On top of the cryopump's vessel stands a short tube that carries the cold head and forms part of the vacuum wall. Please design that tube.

Datum is the outer face of the base plate. The tube's lower end rests on a ledge 8 mm below it, and its upper end meets the collar of the head flange 84 mm above it. Both neighbours are turned to suit your diameters.

The cold head's cylinder is lowered through the tube; the widest part that passes is a copper block 90 mm across. Outside, a screw with a 10 mm washer comes up under the head flange, 57 mm from the axis, and needs free access.

Outside pressure is 0.1 MPa, with 1e-9 mbar inside and purge gas up to 60 °C. As an upper bound for handling, take the whole pump's weight, 400 N, acting sideways 200 mm above the datum. Yearly need: 300.

Two neighbours set the diameters. The 90 mm copper block must pass inside, and the screw's washer reaches in to 57 − 5 = 52 mm from the axis. A tube of 98 mm outside and 94 mm inside leaves 2 mm round the block and 3 mm to the washer. With a 4 mm wall on the same outside, the block would have no clearance at all.

Strength does not ask for more than 2 mm. The handling load gives 400 × 200 = 80,000 N·mm on a section modulus of 14,200 mm³, or 5.6 MPa. Atmospheric pressure adds a hoop stress of 0.1 × 98 / 4 = 2.5 MPa.

The tube is rolled from stainless 304 sheet and seam welded, which gives this diameter without a special drawn size. It is 92 mm long with plain square ends: the lower one drops into the base plate's socket, the upper one butts against the collar. It is polished, then electropolished once welded, for the sake of the vacuum.

CAD program (build123d, mm):

```python
"""Neck. z = 0 is its lower end, 8 mm below the base plate's outer face; z points up, towards the head flange."""

from build123d import *

WALL = 2
WELD_STEP = 4
BASE_T = 12
NECK_D, NECK_RISE, NECK_COLLAR = 98, 100, 5
NECK_BORE = NECK_D - 2 * WALL
HEAD_T = 11
NECK_H = NECK_RISE - HEAD_T - NECK_COLLAR + BASE_T - WELD_STEP
CENTRE = [(0, 0)]


def disc(d, z0, z1, at=CENTRE, mode=Mode.ADD):
    with Locations(*[(x, y, (z0 + z1) / 2) for x, y in at]):
        Cylinder(d / 2, abs(z1 - z0), mode=mode)


def bore(d, z0, z1, at=CENTRE):
    disc(d, z0, z1, at, Mode.SUBTRACT)


d = NECK_D
inside = NECK_BORE
length = NECK_H

with BuildPart() as part:
    disc(d, 0, length)
    bore(inside, 0, length)

result = part.part
```
